Two hydraulic cylinders tilt the fan duct of a fire robot, and each pushes on a 24.7 mm pin held between two of these parts, whose inner faces stand 16 mm either side of the cylinder's centreline. From the pin's axis, the underside of a 9.5 mm steel beam lies 50 mm above, and the front face of a steel rib that runs down the duct's side from the beam lies 65.5 mm behind; the beam runs on 42 mm ahead. Each cylinder pushes or pulls with up to 9.8 kN, within 8° of square to the beam, outdoors and in spray; 100 parts are needed a year.

A plain lug under the beam would load it 65.5 mm ahead of the rib. The beam is about 104 mm wide there: 9,800 N × 65.5 mm over a section modulus of 1,570 mm³ is some 400 MPa, above the yield of S355. So the lug gets a tail that runs back along the beam and bears on the rib, making one stiff web of beam, lug and rib.

It is laser-cut from 12.7 mm S355 and welded on. The foot is 97.5 mm long and the tail's end meets the rib over 35 mm.

Round the pin the plate has a 32 mm radius, which leaves 19.5 mm of metal. Half the cylinder's force, 4.9 kN, on 24.7 × 12.7 mm is 16 MPa of bearing pressure. The hole is reamed to 25 mm, because a laser-cut edge is too rough and tapered to seat the pin.

The part in build123d (millimetres):

```python
"""Tilt lug."""

import math
from functools import cache
from build123d import *

T10 = 9.53
T13 = 12.7
PIN_D = 25
LUG_REACH = 50
LUG_R = 32
RIB_S = 615
TILT_TOP_S = 690
CUT = Mode.SUBTRACT


def polar(r, angle):
    return r * math.cos(math.radians(angle)), r * math.sin(math.radians(angle))


def shape(*points, r=0):
    face = Face(Wire.make_polygon(points))
    face = face if face.normal_at().Z > 0 else -face
    return face.fillet_2d(r, face.vertices()) if r else face


def oblong(x, y, w, h, r=0):
    return shape((x - w / 2, y - h / 2), (x + w / 2, y - h / 2), (x + w / 2, y + h / 2), (x - w / 2, y + h / 2), r=r)


def lug(tail=0):
    """The pin lies at the origin, the foot LUG_REACH toward -x; a tail runs on toward -y."""
    with BuildPart() as plate:
        with BuildSketch():
            Circle(LUG_R)
            add(oblong(-LUG_REACH / 2, 0, LUG_REACH, 2 * LUG_R))
            if tail:
                add(shape((-LUG_REACH, 0), (-LUG_REACH, -tail), (-15, -tail), polar(LUG_R, -50), (0, 0)))
            Circle(PIN_D / 2, mode=CUT)
        extrude(amount=T13)
    return plate.part


@cache
def make_tilt_lug():  # its tail bears on the front rib
    return lug(TILT_TOP_S - RIB_S - T10)


result = make_tilt_lug()
```
